- Carries the two hand cranks of a rehabilitation trainer and is driven by a toothed-belt pulley.
- Datum: the middle plane, plus to the right.
- Bearings 17 x 35 x 10 at -17 to -7 and 30 to 40, with a spacer of 17.1 bore between their inner rings.
- Pulley: bore 17, keyway for a 5 mm key, from -17 to -36. It must not creep outward.
- Cranks: square taper holes, 2° a side, for 12.65 mm across flats at the shaft's ends. Their inner faces lie at ±64. An M8 screw draws each one up against a floor at ±84, so the shaft must end short of that.
- Loads: 12 N m peak, and 150 N across a grip 290 from the datum.
- 60 rpm, both ways. 800 a year.

Everything but the right crank goes on from the left, so the shaft has one fixed shoulder: a 21.5 mm collar from 40 to 58 that stops the right bearing. The left end is turned to 16.97, so both bearings slide freely up to their 17.01 seats. These are tight because the inner rings turn under the load. Between the seats the shaft is relieved to 16.6, so the right bearing isn't pressed all the way.

The pulley sits on a round-ended key seat, 14 mm long and 3 deep, and a circlip groove at -36 keeps it on.

A 150 N pull on the left grip bends the keyway with 150 x 270 mm = 40 N m on about 400 mm³, or 100 MPa, as at the squares, which C45 bears without heat treatment.

The ends are milled to the square taper and stop at ±82.5, which leaves 1.5 mm for drawing up the cranks. Each is tapped M8.

The model, in CadQuery:

```python
"""Arm shaft."""

import math
import cadquery as cq

EDGE = 0.5  # chamfer of turned pieces
B6003 = (17, 35, 10)
JOURNAL = B6003[0] + 0.01  # these inner rings turn under their load
SQUARE = 12.65
SQUARE_D = 17
COLLAR_D = 21.5
TAPER = 2
ARM_KEY = (5, 14, -27)  # width, length, centre
KEY_DEPTH = 3
ARM_TUBE_SPAN = (-17, 40)
ARM_PULLEY_END = -36
ARM_BOSS = (64, 94)
CRANK_RECESS = 10
DRAW_UP = 1.5
RUN_OUT_D = 9.525
ARM_SQUARE_END = ARM_BOSS[1] - CRANK_RECESS - DRAW_UP
RELIEF_D = 3

PITCH = {8: 1.25}
ARM_GAP = (ARM_TUBE_SPAN[0] + B6003[2], ARM_TUBE_SPAN[1] - B6003[2])  # between the pair of inner rings
ARM_WAIST = (B6003[0] - 0.4, ARM_GAP[0] + 3, ARM_GAP[1] - 3)  # the shaft is relieved between its seats: diameter, from, to
PULLEY_SEAT = B6003[0] - 0.03
COLLAR_END = ARM_BOSS[0] - 6
ARM_SHAFT_LINE = [  # (diameter, z)
    (0, -ARM_SQUARE_END),
    (PULLEY_SEAT - 2 * EDGE, -ARM_SQUARE_END),
    (PULLEY_SEAT, -ARM_SQUARE_END + EDGE),
    # the bearings slide over the pulley's seat, and up a lead-in
    (PULLEY_SEAT, ARM_TUBE_SPAN[0] - 1 - EDGE),
    (JOURNAL, ARM_TUBE_SPAN[0] + EDGE),
    (JOURNAL, ARM_TUBE_SPAN[1]),
    (COLLAR_D - 2 * EDGE, ARM_TUBE_SPAN[1]),
    (COLLAR_D, ARM_TUBE_SPAN[1] + EDGE),
    (COLLAR_D, COLLAR_END - EDGE),
    (COLLAR_D - 2 * EDGE, COLLAR_END),
    (SQUARE_D, COLLAR_END),
    (SQUARE_D, ARM_SQUARE_END - EDGE),
    (SQUARE_D - 2 * EDGE, ARM_SQUARE_END),
    (0, ARM_SQUARE_END),
]
CLIP_GROOVE = 1.1  # DIN 471: 11.5 on a shaft of 12, 16.2 on one of 17
END_TAP = {8: 14}


def turned(line):
    """A piece revolved about Z from its contour as (diameter, z)."""
    return (
        cq.Workplane("XZ")
        .polyline([(d / 2, z) for d, z in line])
        .close()
        .revolve(360, (0, 0, 0), (0, 1, 0))
    )


def tapped_hole(d, mouth, depth):
    """A blind tapped hole running toward -Z, with its tap drill's run-on."""
    core = d - PITCH[d]
    floor = mouth - depth - 3 * PITCH[d]
    return turned([
        (0, mouth),
        (d, mouth),
        (d, mouth - depth),
        (core, mouth - depth),
        (core, floor),
        (0, floor - 0.6 * core / 2),
    ])


def tapered_flat(boss, end):
    """What the mill takes off one side of a crank shaft's end; the inner arc is its run-out."""
    slope = math.radians(TAPER)
    start, stop = boss - 0.5, end + RUN_OUT_D
    middle = (start + stop) / 2
    height = SQUARE / 2 + (end - middle) * math.tan(slope) + RUN_OUT_D / 2 / math.cos(slope)
    return (
        cq.Workplane("ZX")
        .pushPoints([(middle, height)])
        .slot2D((stop - start) / math.cos(slope) + RUN_OUT_D, RUN_OUT_D, -TAPER)
        .extrude(SQUARE_D / 2, both=True)
    )


shaft = turned(ARM_SHAFT_LINE)

# What a round-nosed tool takes off the shaft between two seats
waist_d, waist_start, waist_end = ARM_WAIST
waist = (
    cq.Workplane("XZ")
    .pushPoints([((waist_d + RELIEF_D) / 2, (waist_start + waist_end) / 2)])
    .slot2D(waist_end - waist_start + RELIEF_D, RELIEF_D, 90)
    .revolve(360, (0, 0, 0), (0, 1, 0))
)
shaft = shaft.cut(waist)

# Square ends
flat = tapered_flat(ARM_BOSS[0], ARM_SQUARE_END)
for angle in (0, 90, 180, 270):
    side = flat.rotate((0, 0, 0), (0, 0, 1), angle)
    shaft = shaft.cut(side).cut(side.mirror("XY"))

# Parallel key
key_width, key_length, key_z = ARM_KEY
key = (
    cq.Workplane("YZ", origin=(B6003[0] / 2 - KEY_DEPTH, 0, key_z))
    .slot2D(key_length, key_width, 90)
    .extrude(key_width)
)
shaft = shaft.cut(key)

# Clip groove
groove = turned([
    (16.2, ARM_PULLEY_END - CLIP_GROOVE),
    (16.2 + 3, ARM_PULLEY_END - CLIP_GROOVE),
    (16.2 + 3, ARM_PULLEY_END),
    (16.2, ARM_PULLEY_END),
])
shaft = shaft.cut(groove)

# Tapped ends
tap = tapped_hole(8, ARM_SQUARE_END, END_TAP[8])
shaft = shaft.cut(tap).cut(tap.mirror("XY"))

result = shaft
```
